- Joins a flexible welding cable to a plug-in torch neck; 500 A at 40% duty.
- Datum: the front end of its seat, distances backward.
- Seat: 14.5 mm bore in an insulator, 48 deep, open at the back. In front a 3 mm wall with a 10.2 mm hole covers the piece. At the back the piece must end 3 mm below the insulator's face.
- The neck's pin, 10 mm in diameter, enters 19 mm.
- A bought contact band makes the contact: 9.8 mm free bore, 11.2 outside, 14 long.
- Cable: 70 mm² of strands round a central wire liner. A steel sleeve, 5.5 outside and 4.5 inside, must keep the liner's way open through the cable joint.
- The next live contact is 17 mm away, centre to centre.
- Necks are changed often.
- 600 a year, two to a torch.

Copper carries the current and can be crimped, so one turned piece does both jobs and no further joint lies between crimp and contact band. It is 45 mm long, which leaves the 3 mm of cover at the back, and 14.4 mm in diameter, with 0.05 mm all round for adhesive.

The front has an 11.2 mm seat, 14.2 deep, for the band. Behind it a 10.2 mm bore gives the pin's end 2 mm to spare.

At the back a barrel of 12.2 mm bore, 20 deep, takes the strands round the sleeve. They fill 70 / 93 mm² = 75% of the ring, which leaves room for them to enter before crimping. The 1.1 mm wall has 46 mm² of copper, the smallest section: 11 A/mm² at 500 A, over a short length.

A 4 mm web between the two ends holds the sleeve in a 5.48 mm hole, 0.02 mm tight. The liner's way therefore stays in line with the pin when the barrel is crimped. The web does not keep it round along the barrel: the strands press on the sleeve with at least the yield stress of soft copper, about 70 MPa, which puts 70 x 2.75 / 0.5 = 385 MPa into its 0.5 mm wall, and annealed steel tube yields at about 200. So the barrel must be crimped with the liner drawn back and a hardened 4.4 mm pin in the sleeve, put in from the front and pulled out afterwards.

The model, in build123d:

```python
"""Contact socket. z runs forward: the front end of the seat, the brief's datum, is at z = 110, and the back of the piece at z = 65."""

import functools
import math
from build123d import *

UNDERSIZE = 0.02  # off a reamed hole that takes a small bought part
GLUE = 0.1  # off the diameter of a piece that is bonded into its seat
X, Y, Z = Vector(1, 0, 0), Vector(0, 1, 0), Vector(0, 0, 1)
CUT = Mode.SUBTRACT


def corners(points):
    """Each corner of a polygon as the points where it is entered, passed and left. A third number rounds it (+) or chamfers it (-)."""
    out = []
    for before, here, after in zip([points[-1], *points], points, [*points[1:], points[0]]):
        p, size = Vector(*here[:2]), here[2] if len(here) > 2 else 0
        a, b = (Vector(*before[:2]) - p).normalized(), (Vector(*after[:2]) - p).normalized()
        half = math.acos(max(-1, min(1, a.dot(b)))) / 2
        if size > 0:
            run = size / math.tan(half)
            out.append((p + a * run, p + (a + b).normalized() * (size / math.sin(half) - size), p + b * run))
        else:
            out.append((p - a * size, None, p - b * size))
    return out


def outline(points, plane=Plane.XY):
    """The face inside a polygon with rounded or chamfered corners."""
    clockwise = sum(p[0] * q[1] - q[0] * p[1] for p, q in zip(points, [*points[1:], points[0]])) < 0
    turns, edges = corners(points[::-1] if clockwise else points), []
    for (enter, middle, leave), following in zip(turns, [*turns[1:], turns[0]]):
        if middle is not None:
            edges.append(Edge.make_three_point_arc(enter, middle, leave))
        elif (leave - enter).length > 1e-6:
            edges.append(Edge.make_line(enter, leave))
        if (following[0] - leave).length > 1e-6:
            edges.append(Edge.make_line(leave, following[0]))
    return plane * Face(Wire(edges))


def spun(profile, way=Z, centre=(0, 0, 0)):
    """The face and the axis that revolve a profile of (radius, distance along the axis)."""
    across = Y if way == X else X
    return outline(profile, Plane(centre, across, across.cross(way))), Axis(centre, way)


def bored(*patterns):
    """The solids that these holes take away."""
    return [place * tool for holes in patterns for tool in [Solid.revolve(outline(holes.profile, Plane.XZ), 360, Axis.Z)] for place in holes.places]


def turned(profile, *holes):
    """A round piece about Z, with its holes."""
    with BuildPart() as piece:
        revolve(*spun(profile))
        if holes:
            add(bored(*holes), mode=CUT)
    return piece.part


INSERT_Z = (62, 113)
SUNK = 3
COUPLING_Z = 98
PINS_Z = COUPLING_Z - 7
CONTACT_D, CONTACT_Z, BAND = 14.5, (INSERT_Z[0] + SUNK, INSERT_Z[1] - SUNK), (9.8, 11.2, 14)  # band: free bore, outside, length
LINER_SLEEVE = 5.5
BARREL_BORE = 12.2
BARREL_L = 20
BAND_FLOOR, PIN_FLOOR, BARREL_FLOOR = CONTACT_Z[1] - BAND[2] - 0.2, PINS_Z - 2, CONTACT_Z[0] + BARREL_L
CONTACT_SOCKET = [
    (BARREL_BORE / 2, CONTACT_Z[0]), ((CONTACT_D - GLUE) / 2, CONTACT_Z[0], -0.2), ((CONTACT_D - GLUE) / 2, CONTACT_Z[1], -0.3), (BAND[1] / 2, CONTACT_Z[1]), (BAND[1] / 2, BAND_FLOOR),
    (5.1, BAND_FLOOR), (5.1, PIN_FLOOR), ((LINER_SLEEVE - UNDERSIZE) / 2, PIN_FLOOR), ((LINER_SLEEVE - UNDERSIZE) / 2, BARREL_FLOOR), (BARREL_BORE / 2, BARREL_FLOOR),
]


@functools.cache
def make_contact_socket():
    return turned(CONTACT_SOCKET)


result = make_contact_socket()
```
